- Needed: 100,000 a year, for an indoor toy robot. It closes the left gearbox and carries the rear wheel's axle.
- Datum: wheel axis; x rearward, y up, z outward, mm.
- Gear case: rim at z 22, within x -61 to 17 and y -19 to 25. Spigots 4.2 across, 1 high, with 2.2 mm screws, at (-56, -9.3), (-23, 20), (10.2, 12.3). M3 bolts at (-12, -13.4), (11.8, -11.8), head or nut seated at z 23.5.
- Axle: tapers from 10.5 at z 27.7 to 10.0 at z 51; its flange, 13.6 across, ends at z 27.7. Wheel load 100 N at z 70.5.
- Pins, 2 mm: (-33.4, 8.5), (-22.8, 1.0), (-12.1, 8.5), ending at z 37, 33.2, 28.4; gears end at z 32.5, 28.7, 24.9.
- Motor: axis (-45.9, 8.5), front face z 27.7, flat at x -53.4, must stay put.
- Side frame: 14.2 mm seat round the axle, z 42 to 47; 5.4 mm spigot and 2.9 mm screw at (-19, 7.5), z 41.5.

The wheel load sits 19.5 mm outside the last place where the axle can be held, so bearing length matters most. The sleeve runs from z 27.9 to 51. Its outer end then takes 100 x 42.6 / 23.1 = 184 N, and 0.2 mm of play lets the axle cock by only 0.5 degrees. The sleeve is about 14 mm outside, to enter the frame's seat, which backs it up near the load.

ABS, moulded and parted at the seam; bearing, wells and bosses all draw along z. The bore tapers with the axle, so draft costs no fit.

The outermost pin ends at z 37, beyond the 36.5 face, so a raised pad at 39.5 covers it. The bosses that hold the pins end 0.2 mm clear of the gears. Two ribs stop the motor 0.2 mm above its face, and two more stand within 0.1 mm of its flat to keep it in mesh. The lower of these, at y 5, lies partly under the scoop in the front edge. Up to the ceiling, at z 34.9, it would stick 1.9 mm out of the scoop's floor, so there it is cut off flush, at z 33. Hexagonal wells, 5.8 mm over flats, take an M3 nut or a bolt's head. A boss at (-19, 7.5) receives the frame's spigot and screw.

CAD program (build123d, mm):

```python
"""Left gear cover."""

import functools
import math
from build123d import *

WALL = 1.7
RIB = 1.2
DRAFT = 1.0
SEAT_DRAFT = 0.6
PLAY = 0.2
ROOT_R = 0.5
SMALL_CLEAR = 2.5
SMALL_WELL = 4.8
SMALL_BOSS = 4.6
LARGE_PILOT = 2.3
LARGE_BOSS = 6.2
NOSE_D, NOSE_L, NOSE_BOSS = 5.4, 1.2, 8.4  # each screw well of a side frame ends in a spigot that locates what it holds
M3_CLEAR = 3.4
NUT_AF = 5.5
WHEEL_TURN = -5
AXLE_D = 10
AXLE_ROOT = 27.7
SLEEVE_D = 14
SLEEVE_Y = 51
JOURNAL_PLAY = 0.2
SLEEVE_FOOT = AXLE_ROOT + PLAY
MODULE_TILT = 5
CASE_REAR = 14
CASE_OUTLINE = [(-59.5, -11.5), (-14, -11.5), (-8, -14), (CASE_REAR, -14), (CASE_REAR, 21.5), (-59.5, 21.5)]
CASE_EARS, EAR_D = [(-56, -9.3), (-23, 20), (10.2, 12.3)], 8.6
TIE_EARS = [(-12, -13.4), (11.8, -11.8)]
TIE_EAR_D = 10.2
TIE_SEAT = 23.5
CASE_SEAM = 22
COVER_FACE = 36.5
BAND_FACE = 37.7
PAD_FACE = 39.5
COVER_BAND = [(-52.5, -10.5), (-45, -2), (-45, 7), (-43, 9.5), (-43, 19.5), (-58, 19.5), (-58, 7.5), (-53, 2), (-53, -3), (-58, -6.5)]
COVER_SCOOP, SCOOP_FACE = [(-62, 10.5), (-53.8, 1.6), (-53.8, -2.5), (-62, -6)], 33
COVER_PAD = [(-36.5, -1.5), (-25, -9.5), (5, -9.5), (10, -4.5), (10, 5), (1, 14), (-36.5, 14)]
CASE_MOUNT = (-19, 7.5)
CASE_MOUNT_Y = 41.5
CASE_MOUNT_FOOT = 29.5
FINE = 0.5
COARSE = 0.8
ZIGZAG = 35
MOTOR_TEETH, WHEEL_TEETH, PINION_TEETH, LAST_TEETH, OUTPUT_TEETH = 10, 40, 12, 10, 27  # 120 to 1
WHEEL_T = 2.5
PINION_L = 4.5
LAST_L = 6.5
GEAR_Z = (30, 26.2, 22.4)
PIN_D = 2
PIN_L = 16
PIN_FLOAT = 0.3
MOTOR_FLATS = 15
MOTOR_FACE = 27.7
CUT = Mode.SUBTRACT
KEEP = Mode.INTERSECT
ON_FLOOR = (Align.CENTER, Align.CENTER, Align.MIN)


def slope(angle):
    return math.tan(math.radians(angle))


def polar(r, angle, centre=(0, 0)):
    return centre[0] + r * math.cos(math.radians(angle)), centre[1] + r * math.sin(math.radians(angle))


def inset(points, by):
    """The polygon with every side moved inward."""
    corners = [Vector(p) for p in points]
    turn = math.copysign(1, sum(a.cross(b).Z for a, b in zip(corners, corners[1:] + corners[:1])))
    inward = [Vector(0, 0, turn).cross(b - a).normalized() for a, b in zip(corners, corners[1:] + corners[:1])]
    moved = [c + (m + n) * (by / (1 + m.dot(n))) for c, m, n in zip(corners, inward[-1:] + inward, inward)]
    return [(p.X, p.Y) for p in (moved if turn > 0 else moved[::-1])]


def outline(points, radius=0, by=0):
    with BuildSketch() as sketch:
        Polygon(*inset(points, by), align=None)
        if radius:
            fillet(sketch.vertices(), radius)
    return sketch.sketch


def rectangle(length, width, radius=0, at=(0, 0)):
    return outline([(at[0] + i * length / 2, at[1] + j * width / 2) for i, j in ((-1, -1), (1, -1), (1, 1), (-1, 1))], radius)


def hexagon(flats):
    return outline([polar(flats / math.sqrt(3), 60 * k) for k in range(6)])


def prism(sketch, z0, z1, draft=DRAFT, mode=Mode.ADD):
    """Extrudes the sketch from z0, where it has its size, to z1; it narrows by the draft, or widens if that is negative."""
    way = Vector(0, 0, z1 - z0)
    solid = Solid.extrude(sketch.face().moved(Pos(0, 0, z0)), way)
    if draft:
        sides = [f for f in solid.faces() if abs(f.normal_at().Z) < 0.5]
        solid = solid.draft(sides, Plane((0, 0, z0), z_dir=way), draft)
    add(solid, mode=mode)


def post(d, z0, z1, draft=DRAFT, mode=Mode.ADD):
    """A round boss or hole, d across at z0, that narrows by the draft toward z1."""
    height = abs(z1 - z0)
    radii = [d / 2, d / 2 - height * slope(draft)][:: 1 if z1 > z0 else -1]
    with Locations((0, 0, min(z0, z1))):
        if draft:
            Cone(*radii, height, align=ON_FLOOR, mode=mode)
        else:
            Cylinder(d / 2, height, align=ON_FLOOR, mode=mode)


def pilot(d, z0, z1, draft=SEAT_DRAFT):
    """A cored hole, d across halfway down, with a lead-in at z0."""
    mouth = d + abs(z1 - z0) * slope(draft)
    post(mouth, z0, z1, draft, CUT)
    post(mouth + 0.6, z0, z0 + math.copysign(0.4, z1 - z0), 45, CUT)


def nose_seat(z0, way):
    """The seat for the spigot of a side frame's screw well, sunk from z0 that way."""
    pilot(NOSE_D + PLAY, z0, z0 + way * (NOSE_L + PLAY))


def axle_d(y):
    """The stub axles taper outward by their draft."""
    return AXLE_D - 2 * (y - SLEEVE_Y) * slope(SEAT_DRAFT)


def axle_bore():
    """The bearing of a stub axle, with its lead-in."""
    post(axle_d(SLEEVE_FOOT) + JOURNAL_PLAY, SLEEVE_FOOT, SLEEVE_Y, SEAT_DRAFT, CUT)
    post(axle_d(SLEEVE_FOOT) + JOURNAL_PLAY + 0.6, SLEEVE_FOOT, SLEEVE_FOOT + 0.4, 45, CUT)


MESHES = [(MOTOR_TEETH, WHEEL_TEETH, FINE), (PINION_TEETH, WHEEL_TEETH, FINE), (PINION_TEETH, WHEEL_TEETH, FINE), (LAST_TEETH, OUTPUT_TEETH, COARSE)]
MESH_WAYS = [0, -ZIGZAG, ZIGZAG, -ZIGZAG]
OUTPUT_TURN = WHEEL_TURN - MODULE_TILT


def gear_train():
    """Axis and angle of the motor, the three compound gears and the output, with each pair in mesh."""
    train = [((0, 0), OUTPUT_TURN)]
    for (small, large, module), way in zip(MESHES[::-1], MESH_WAYS[::-1]):
        centre, turn = train[0]
        train = [(polar(module * (small + large) / 2, way + 180, centre), way - (180 - large * (way + 180 - turn)) / small), *train]
    return train


TRAIN = gear_train()
MOTOR_AT, PINS = TRAIN[0][0], [centre for centre, _ in TRAIN[1:4]]
GEAR_FOOT = [z - length for z, length in zip(GEAR_Z, (PINION_L, PINION_L, LAST_L))]
PIN_Z = [(foot + z + WHEEL_T - PIN_L) / 2 for foot, z in zip(GEAR_FOOT, GEAR_Z)]


def case_body(z0, z1, wall=0):
    """The outline of case and cover with its five ears, drafted from z0."""
    with BuildPart() as body:
        prism(outline(CASE_OUTLINE, 3 - wall, wall), z0, z1, SEAT_DRAFT)
        for ears, d in ((CASE_EARS, EAR_D), (TIE_EARS, TIE_EAR_D)):
            with Locations(*ears):
                post(d - 2 * wall, z0, z1, SEAT_DRAFT)
    return body.part


def case_room(z1):
    """The room for the gears, from the seam."""
    with BuildPart() as room:
        prism(outline(CASE_OUTLINE, 3 - WALL, WALL), CASE_SEAM, z1, SEAT_DRAFT)
        fillet(room.edges().group_by(Axis.Z)[0 if z1 < CASE_SEAM else -1], ROOT_R)
        for ears, d in ((CASE_EARS, EAR_D), (TIE_EARS, TIE_EAR_D)):
            with Locations(*ears):
                post(d - 1.2, CASE_SEAM, z1, -SEAT_DRAFT, CUT)
    return room.part


@functools.cache
def make_left_gear_cover():
    ceiling, pad_ceiling = COVER_FACE - WALL + 0.1, PAD_FACE - WALL + 0.1
    with BuildPart() as cover:
        add(case_body(CASE_SEAM, COVER_FACE))
        prism(outline(COVER_BAND, 1), COVER_FACE, BAND_FACE, 15)
        with Locations(CASE_EARS[0]):
            post(EAR_D - 0.4, COVER_FACE, BAND_FACE, 5)
        prism(outline(COVER_PAD, 2), COVER_FACE, PAD_FACE, 10)
        add(case_room(ceiling), mode=CUT)
        with BuildPart():  # the scoop in the front edge
            prism(outline(COVER_SCOOP, 0, -WALL + 0.3), COVER_FACE - 1, SCOOP_FACE - WALL, 3)
            add(case_body(CASE_SEAM, COVER_FACE, WALL / 2), mode=KEEP)
        prism(outline(COVER_PAD, 0, WALL - 0.3), ceiling, pad_ceiling, 10, CUT)
        for centre, z, end in zip(PINS, GEAR_Z, PIN_Z):
            with Locations(centre):
                post(PIN_D + 2.2, z + WHEEL_T + PLAY, pad_ceiling, -SEAT_DRAFT)
                pilot(PIN_D + 0.04, z + WHEEL_T + PLAY, end + PIN_L + PIN_FLOAT, 0)
                if end + PIN_L < COVER_FACE:
                    post(PIN_D + 0.2, PAD_FACE, end + PIN_L + RIB, DRAFT, CUT)
        with Locations(MOTOR_AT):  # two ribs hold the motor down, and two hold it in mesh
            for way in (1, -1):
                prism(rectangle(6, RIB, at=(-1, way * 7)), MOTOR_FACE + PLAY, ceiling, -SEAT_DRAFT)
                rib = rectangle(5, RIB, at=(-MOTOR_FLATS / 2 - 2.58, way * 3.5))
                prism(rib, MOTOR_FACE - 3, ceiling, -SEAT_DRAFT)
                prism(rib, MOTOR_FACE - 3, MOTOR_FACE - 4, 22)
        prism(outline(COVER_SCOOP), SCOOP_FACE, COVER_FACE, -3, CUT)  # after the ribs, so that the lower one ends flush with the scoop's floor
        post(SLEEVE_D + 0.1, pad_ceiling, SLEEVE_Y, SEAT_DRAFT)
        post(SLEEVE_D, pad_ceiling, SLEEVE_FOOT, SEAT_DRAFT)
        axle_bore()
        with Locations(CASE_MOUNT):
            post(NOSE_BOSS, PAD_FACE, CASE_MOUNT_Y)
            post(LARGE_BOSS, pad_ceiling, CASE_MOUNT_FOOT)
            nose_seat(CASE_MOUNT_Y, -1)
            pilot(LARGE_PILOT, CASE_MOUNT_Y - NOSE_L - PLAY, CASE_MOUNT_FOOT)
        with Locations(*TIE_EARS):  # a well for the bolt's head, or its nut
            prism(hexagon(NUT_AF + 0.3), TIE_SEAT, PAD_FACE, -SEAT_DRAFT, CUT)
            post(M3_CLEAR, CASE_SEAM, TIE_SEAT, 0, CUT)
        with Locations(*CASE_EARS):
            post(SMALL_WELL - 0.2, CASE_SEAM + 1 + WALL, PAD_FACE, -SEAT_DRAFT, CUT)
            post(SMALL_BOSS - 0.3, CASE_SEAM, CASE_SEAM + 1.05, 5, CUT)
            post(SMALL_CLEAR, CASE_SEAM, COVER_FACE, 0, CUT)
    return cover.part


result = make_left_gear_cover()
```
